Flat plates in a drone's camera mount and electronics stack are held parallel by posts, and one post has to serve in twelve places.

Requirements:
- The plates' inner faces are exactly 55 mm apart. The plates are 2 mm thick and are held from outside by M3 x 8 screws at both ends.
- In the tightest place, the edge of another plate passes 4 mm from the post's axis.
- Two of the posts stand beside a compass, so nothing magnetic.
- The screws pull the plates tight against the ends, and the ends set how square the frame is. In hard landings the hanging camera gear, 1.4 kg at most, sees 12 g, shared by several posts and the plates.
- Twelve per aircraft, 480 a year.
- Outdoors, -10 to 40 °C.

I make the post from bright aluminium bar, 6 mm across. Aluminium leaves the compass alone, and the bar needs no turning on its outside. The lathe only faces it to 55 mm, chamfers both ends by 0.3 mm and taps them. Facing matters most, because square ends of equal length make a square frame.

A 6 mm post leaves 1 mm to the nearest plate edge and 1.5 mm of wall round an M3 thread. An M3 x 8 screw through a 2 mm plate enters 6 mm, twice its diameter. I drill 10 mm deep so that the tap has room and the screw never bottoms before the plate is tight. The 35 mm between the two bores stays solid: boring it through would save only about half a gram, and would need a long thin drill.

With 480 a year of one length, a single lathe program serves every place.

The part in FreeCAD (millimetres):

```python
"""Spacer."""

import FreeCAD as App
import Part
from FreeCAD import Vector

Z = Vector(0, 0, 1)
EDGE = 0.3
SPACER_D = 6
SPACER_L = 55
SPACER_BORE = 10

length = SPACER_L

post = Part.makeCylinder(SPACER_D / 2, length)
post = post.makeChamfer(EDGE, [e for e in post.Edges if isinstance(e.Curve, Part.Circle)])
bottom_hole = Part.makeCylinder(3 / 2, SPACER_BORE, Vector(0, 0, 0), Z)
top_hole = Part.makeCylinder(3 / 2, SPACER_BORE, Vector(0, 0, length), -Z)
post = post.cut([bottom_hole, top_hole])

result = post
Part.show(result)
```
